Two small air pumps inside a robot's deck must be held down without passing on their hum. They lie side by side in a cradle that ends level with their axes, 126 mm long and 44 mm wide, with upright 4.5 mm holes 57 mm to either side of its middle. From that middle, one pump lies 28 mm to the left (body 27 mm across, motor 24 mm) and the other 20 mm to the right (38 mm and 33 mm). Both bodies are 38 mm long, wear a foam sleeve that is counted in their diameters, and have a motor at one end and a 5 mm hose barb at the other. They weigh 65 and 170 g. The deck's skin hangs 28 mm above the axes. One cover goes into each of 50 robots a year.

The pumps are already half sunk in their cradle, so the cover is the matching upper half: two half-round saddles joined by an 8 mm bar. Its bores equal the sleeved bodies' diameters, so round the bodies it touches foam and not bare metal.

Each bore is 38.2 mm long inside the 44 mm width. The end walls, 2.9 mm thick, are cut only half a millimetre wider than the motor. They hold the body lengthwise and still let motor and barb out.

Over the pumps the wall is 3 mm, which puts the highest point 22 mm above the axes, at least 6 mm below the skin. Two M4 screws go down through the bar and the cradle together. PA12 from the powder printer suits 50 a year and needs no finish, as nobody sees it.

CAD program (CadQuery, mm):

```python
"""Air cover. x = 0, y = 0 is the cradle's middle; z = 0 is the cradle's foot, 22 mm below the pumps' axes."""

import cadquery as cq

air_holes = [(-57, 0), (57, 0)]

pump_x, fill_x = -28, 20
air_l, air_z = 38, 22
air_seats = {"pump": (pump_x, 27, 24), "fill pump": (fill_x, 38, 33)}  # x, the pump's and its motor's diameter
cradle_w, cradle_l, air_top = 126, air_l + 6, air_z + 8


def pegs(d, x, length):
    """A cylinder on a pump's axis, centred on y = 0."""
    return cq.Workplane("XZ").center(x, air_z).circle(d / 2).extrude(length / 2, both=True)


def make_air_cover():
    cover = (
        cq.Workplane("XY", origin=(0, 0, air_z))
        .rect(cradle_w, cradle_l)
        .extrude(air_top - air_z)
        .edges("|Z")
        .fillet(5)
    )
    for x, d, _ in air_seats.values():
        cover = cover.union(pegs(d + 6, x, cradle_l))
    cover = cover.cut(cq.Workplane("XY", origin=(0, 0, -5)).rect(140, 60).extrude(air_z + 5))

    for x, d, motor in air_seats.values():
        cover = cover.cut(pegs(d, x, air_l + 0.2))
        cover = cover.cut(pegs(motor + 0.5, x, cradle_l))
    return cover.cut(cq.Workplane("XY").pushPoints(air_holes).circle(4.5 / 2).extrude(air_top))


result = make_air_cover()
```
